A square steel rod slides in an aluminium housing, which a cover closes 4.8 mm above the rod's axis. Two of these parts, one held in the housing and one in the cover, guide the rod and keep it off the aluminium.

- Rod: 9.2 mm square, ground and plated, with a 12.55 mm stroke.
- Channels in housing and cover: 12.35 mm wide, each floor 6.175 mm from the rod's axis.
- Coating: the sizes of rod and channels are those before plating and anodising, which together take up 0.04 mm across the rod.
- Lengthwise, from the housing's front face: room from 0 to 22.9 mm. In the floor at 11.4 mm is a hole 5.0 mm across and 2.7 mm deep.
- Load: up to 101 N sideways from the rod, concentrated at the front end. The rod also tries to twist.
- Dry running must be possible. −20 to +70 °C.
- The part must stay put in both directions of stroke, with no loose fasteners.
- 4,000 a year.

Filled PTFE slides dry on plated steel and stands the temperature range. It is soft, so the aluminium backs it over its whole length.

The section is a U that closes on the rod's axis, so two alike pieces surround the rod and also take its twist. Its inside is 9.35 mm wide, which gives 0.15 mm of play, or 0.11 mm once rod and channels are coated. That leaves walls of 1.5 mm in the channel. Their thickness sets the play, so both faces of each leg are milled from one zero.

At 22.4 mm long the liner nearly fills the room. Spread evenly, 101 N would give 101 / (9.35 × 22.4) = 0.5 MPa. At the front edge I estimate about 6 MPa, and wear there has to be tested.

A peg on the back, 5.08 mm across and 2.5 mm long, presses into the 5.0 mm hole and holds the liner against the stroke.

The model, in CadQuery:

```python
"""Guide liner, as it lies in the housing. Along X, with the rod's axis on y = z = 0; open toward +Z.
x = 0 is the liner's middle, 11.4 mm behind the housing's front face."""

import cadquery as cq

LEAD = 0.3  # chamfer on the back's corners, the leg tips and the peg's end
SHANK = 9.2
LINER_L = 22.4
LINER_T = 1.5
GUIDE_PLAY = 0.15  # 0.11 once rod and channel are coated, with room for the liners to grow when hot
PEG_D = 5.08
PEG_H = 2.5
GUIDE = SHANK + GUIDE_PLAY
CHANNEL = GUIDE + 2 * LINER_T

liner = (
    cq.Workplane("XY", origin=(0, 0, -CHANNEL / 2))
    .box(LINER_L, CHANNEL, CHANNEL / 2, centered=(True, True, False))
    .cut(cq.Workplane("XY").box(LINER_L, GUIDE, GUIDE))
    .edges("|X and (>Z or <Z)")
    .chamfer(LEAD)
)
peg = (
    cq.Workplane("XY", origin=(0, 0, -CHANNEL / 2))
    .circle(PEG_D / 2)
    .extrude(-PEG_H)
    .edges("<Z")
    .chamfer(LEAD)
)

result = liner.union(peg)
```
